- Connects a gear motor to a rover wheel and carries that wheel. Six a year.
- All positions run outward from the motor's mounting face.
- Motor shaft: 6 mm, 5.5 over a flat on its last 12 mm, ending at 21. A key can come in radially at 15.3.
- Bearings: 10 x 19 x 5 at 7 to 12, floating in its housing; 12 x 24 x 6 at 21.5 to 27.5, which locates the hub both ways. Both are pressed on from the motor's end.
- A felt ring, 12 mm bore, wipes the hub at 31.3 to 34.3.
- Wheel: 14 mm hexagon socket from 38 to 46, held by an M5 screw from outside.
- Loads: 2 N m peak; 45 N upward and 40 N sideways at the tyre, radius 72.5, plane at 43.
- Sand and damp hands.

The wheel asks for a 14 mm hexagon, so I start from 14 mm hexagon bar and leave the last 10.5 mm as drawn. No flats need milling. Free-cutting steel turns cleanly and holds threads, and zinc plating protects it. Both journals and the bore are masked in the bath: 5 µm of zinc would add 0.01 mm to journals that are drawn only 0.005 over their bearings, and close the bore by as much.

The rest is turned, 39 mm long in all. Diameters rise from the motor's end: a 10 mm journal, an 11.8 waist, a 12 mm journal, and a 13.8 collar. The larger bearing therefore slides over the waist before it meets its press fit. It sits between the collar and a circlip in an 11.5 mm groove. The collar carries on as the felt's running face.

The bore is reamed to 6 mm, 15.5 deep. An M4 set screw through the waist presses on the shaft's flat, where the key can reach it. The outer end is tapped M5, 11 deep.

At the outer bearing the bending moment is 45 x 18.5 + 40 x 72.5 = 3,730 N mm. On a 12 mm section that is 22 MPa.

CAD program (CadQuery, mm):

```python
"""Hub. Its motor end is at z = 0, which lies 7 mm outward from the motor's mounting face."""

import math
import cadquery as cq

PITCH = {2: 0.4, 3: 0.5, 4: 0.7, 5: 0.8}
CORE = {2: 1.6, 3: 2.5, 4: 3.3, 5: 4.2}  # tap drills
LEAD_IN, EDGE_BREAK = 0.4, 0.3
MOTOR_SHAFT = 6
HUB_BEARING_BORE = 12
HUB_BEARING_W = 6
HUB_BEARING_Z = 21.5
TAIL_BEARING_BORE = 10
TAIL_BEARING_W = 5
TAIL_BEARING_Z = 7
JOURNAL_PRESS = 0.005
SHAFT_CLIP = dict(t=1, groove=11.5, slot=1.1, back=1.8, lug=3.3, lug_w=3.4, gap=3.3, hole=1.7)  # DIN 471, 12 x 1
HUB_HEX = 14
HUB_COLLAR = 13.8
HUB_WAIST = 11.8
HUB_HEX_FROM = 35.5
HUB_END = 46
HUB_THREAD = 11
HUB_BORE_DEPTH, HUB_PILOT, HUB_PILOT_DEPTH = 15.5, 5.8, 16.5  # reamed H7 for the motor's shaft
SET_SCREW = (4, 4)
SET_SCREW_Z = 15.3


def drilled_depth(size, thread):
    return thread + 3 * PITCH[size]


def revolved(points):
    """The solid that a half section in XZ sweeps about z."""
    return cq.Workplane("XZ").polyline(points).close().revolve(360, (0, 0, 0), (0, 1, 0))


def blind_hole(diameter, depth, thread, thread_depth):
    """The room that a drill leaves below z = 0, with its point, and with its thread at the major diameter."""
    point = diameter / 2 / math.tan(math.radians(59))
    return revolved([(0, 0), (thread / 2, 0), (thread / 2, -thread_depth), (diameter / 2, -thread_depth),
                     (diameter / 2, -depth), (0, -depth - point)])


def tapped(size, depth):
    return blind_hole(CORE[size], drilled_depth(size, depth), size, depth)


def half_section(profile):
    """The corners of what is revolved, from a round shape's diameters and heights."""
    return [(0, profile[0][1]), *[(diameter / 2, z) for diameter, z in profile], (0, profile[-1][1])]


HUB_L, HUB_HEX_Z = HUB_END - TAIL_BEARING_Z, HUB_HEX_FROM - TAIL_BEARING_Z
HUB_GROOVE_Z = HUB_BEARING_Z - TAIL_BEARING_Z - SHAFT_CLIP["slot"]
HUB_SCREW_HOLE = (0, -HUB_WAIST / 2, SET_SCREW_Z - TAIL_BEARING_Z)


def hub_shank():
    """Diameters and heights from the motor's end: journal in the 6800, waist, journal in the 6901, and the collar that the felt wipes."""
    tail, journal, collar = TAIL_BEARING_BORE + JOURNAL_PRESS, HUB_BEARING_BORE + JOURNAL_PRESS, HUB_BEARING_Z + HUB_BEARING_W - TAIL_BEARING_Z
    return [(tail - 2 * LEAD_IN, 0), (tail, LEAD_IN), (tail, TAIL_BEARING_W), (HUB_WAIST, TAIL_BEARING_W), (HUB_WAIST, HUB_GROOVE_Z - 2), (journal, HUB_GROOVE_Z - 1),
            (journal, collar), (HUB_COLLAR - 2 * EDGE_BREAK, collar), (HUB_COLLAR, collar + EDGE_BREAK), (HUB_COLLAR, HUB_HEX_Z)]


hub = (
    cq.Workplane("XY", origin=(0, 0, HUB_HEX_Z))
    .polygon(6, HUB_HEX / math.cos(math.radians(30)))  # drives the wheel's 14 mm hexagon
    .extrude(HUB_L - HUB_HEX_Z)
)
# lead-in on the hexagon's corners
hub = hub.cut(revolved([(HUB_HEX / 2 - 0.2, HUB_L), (HUB_HEX / 2 + 1.8, HUB_L), (HUB_HEX / 2 + 1.8, HUB_L - 2)]))
hub = hub.union(revolved(half_section(hub_shank())))

clip_groove = (
    cq.Workplane("XY", origin=(0, 0, HUB_GROOVE_Z))
    .circle(HUB_COLLAR / 2)
    .circle(SHAFT_CLIP["groove"] / 2)
    .extrude(SHAFT_CLIP["slot"])
)
hub = hub.cut(clip_groove)

motor_bore = blind_hole(HUB_PILOT, HUB_PILOT_DEPTH, MOTOR_SHAFT, HUB_BORE_DEPTH).rotate((0, 0, 0), (1, 0, 0), 180)
hub = hub.cut(motor_bore)
hub = hub.faces("<Z").edges(cq.selectors.RadiusNthSelector(0)).chamfer(LEAD_IN)

screw_hole = cq.Workplane("XZ", origin=HUB_SCREW_HOLE).circle(SET_SCREW[0] / 2).extrude(-HUB_WAIST / 2)
hub = hub.cut(screw_hole)
hub = hub.cut(tapped(5, HUB_THREAD).translate((0, 0, HUB_L)))

result = hub
```
